A belt runs in the side of a robot's forearm, and this part closes it in.

Datum: the wrist's pitch axis on the forearm's joint face; x rearward, z up, y outward; mm.

- The joint's outline is tangent to arcs at (0, 0) R48, (385, 2) R36, (380, 54) R41, (280, −202) R302 and, hollow, (225, −260) R262. The forearm's wall is 5 thick, and a gasket 1 thick when squeezed lies on it.
- M4 threads, 10 deep: (−29, ±29), (62, −25.5), (248, 8), (407, −17), (414, 51), (321, 90), (224, 88), (118, 67.5).
- Inside, a 57 mm pulley turns at (0, 0) and a small one at (354, 60); a shaft tip there stands highest, at y = 20.
- A 4 mm gauge pin must pass at (0, 41).
- Spatter and knocks from fixtures; IP54.
- 500 a year.

Knocks and spatter ask for metal, and a curved lid 469 mm long with bosses inside is natural to cast. At this volume I take sand casting in A356, rim down over one core.

The roof's inside stands 23 mm off the joint face, 3 mm over the highest shaft tip. Walls are 4 mm, and the outer edge is rounded by 14 mm so that it slides off a fixture.

Nine cast bosses, 14 mm across, carry the screws down to the rim, so the clamping force goes into the gasket and not through the roof. Their seats lie 11 mm above the joint and open toward the nearest edge, which lets a cutter in from the side and keeps the heads below the surface. An M4 × 20 then has 9 mm of thread.

A tenth boss is drilled 4.5 mm for the gauge pin. The rim is milled flat for the gasket, with 3 mm of stock.

The part in CadQuery (millimetres):

```python
"""Right cover. Here y runs from the forearm's middle: the brief's joint face is y = 87."""

import math
import cadquery as cq

CLEAR = {4: 4.5}
STOCK = 3  # left on cast faces for machining
ZERO_KEY = 4


def polar(r, angle, at=(0, 0)):
    return at[0] + r * math.cos(math.radians(angle)), at[1] + r * math.sin(math.radians(angle))


def slot(a, b, width):
    return [(*a, width / 2), (*b, width / 2)]


def inset(outline, by):
    return [(u, v, r - by) for u, v, r in outline]


def sketch(outline, level):
    """Arcs of circles (x, z, r) joined by their tangents; a negative r is a hollow."""
    normals = [
        math.degrees(math.atan2(b[1] - a[1], b[0] - a[0]) - math.acos((a[2] - b[2]) / math.dist(a[:2], b[:2])))
        for a, b in zip(outline, outline[1:] + outline[:1])
    ]
    wp = cq.Workplane("XZ", origin=(0, level, 0))
    for k, (u, v, r) in enumerate(outline):
        first, last = normals[k - 1], normals[k]
        sweep = (last - first) % 360 if r > 0 else -((first - last) % 360)
        start = polar(r, first, (u, v))
        wp = wp.lineTo(*start) if k else wp.moveTo(*start)
        wp = wp.threePointArc(polar(r, first + sweep / 2, (u, v)), polar(r, last, (u, v)))
    return wp.close()


def drafted(outline, levels, edge):
    """A loft through (level, inset) of one outline; the edges of its last face are rounded."""
    wires = [sketch(inset(outline, by), level).val() for level, by in levels]
    return cq.Workplane(obj=cq.Solid.makeLoft(wires, True)).faces(">Y").edges().fillet(edge)


GASKET_T = 1
FORK_SIDE = 87
FORK_SHAPE = [(0, 0, 48), (225, -260, -262), (385, 2, 36), (380, 54, 41), (280, -202, 302)]
COVER_SCREWS = [
    polar(41, 135),
    polar(41, 225),
    (62, -25.5),
    (248, 8),
    polar(29, -40, FORK_SHAPE[2][:2]),
    polar(34, -5, FORK_SHAPE[3][:2]),
    polar(295, 82, FORK_SHAPE[4][:2]),
    polar(295, 101, FORK_SHAPE[4][:2]),
    (118, 67.5),
]
# the seats of the screw heads run out toward the nearest edge of the outline
SEAT_ENDS = [
    (-35.4, 35.4),
    (-35.4, -35.4),
    (64.4, -34.2),
    (247.2, -1.0),
    (414.1, -22.4),
    (422.9, 51.0),
    (321.5, 99.1),
    (222.0, 96.4),
    (116.2, 76.3),
]
ZERO_5 = polar(41, 90)  # the gauge pin goes through this cover and the forearm into the wrist
COVER_BOSSES = [*COVER_SCREWS, ZERO_5]
COVER_Y, COVER_TOP, COVER_WALL, COVER_SEAT = FORK_SIDE + GASKET_T, 114, 4, 98

outside = drafted(FORK_SHAPE, [(COVER_Y - STOCK, 0), (COVER_TOP, 0.8)], 14)

rooms = drafted(FORK_SHAPE, [(COVER_Y - 20, COVER_WALL), (COVER_TOP - COVER_WALL, COVER_WALL + 1)], 10)
for x, z in COVER_BOSSES:
    boss = cq.Solid.makeCone(6.4, 7.4, COVER_TOP - (COVER_Y - 25), cq.Vector(x, COVER_Y - 25, z), cq.Vector(0, 1, 0))
    rooms = rooms.cut(cq.Workplane(obj=boss))

cover = outside.cut(rooms)

# joint face
cover = cover.cut(sketch(inset(FORK_SHAPE, -4), COVER_Y).extrude(STOCK + 0.5))

# screws
cover = cover.cut(
    cq.Workplane("XZ", origin=(0, COVER_Y + 12, 0)).pushPoints(COVER_SCREWS).circle(CLEAR[4] / 2).extrude(12)
)

# zero pin
cover = cover.cut(
    cq.Workplane("XZ", origin=(0, COVER_Y + 25.6, 0)).pushPoints([ZERO_5]).circle(CLEAR[ZERO_KEY] / 2).extrude(25.6)
)

# seats of the screws
for point, end in zip(COVER_SCREWS, SEAT_ENDS):
    cover = cover.cut(sketch(slot(point, end, 9), COVER_TOP + 0.5).extrude(COVER_TOP + 0.5 - COVER_SEAT))

result = cover
```
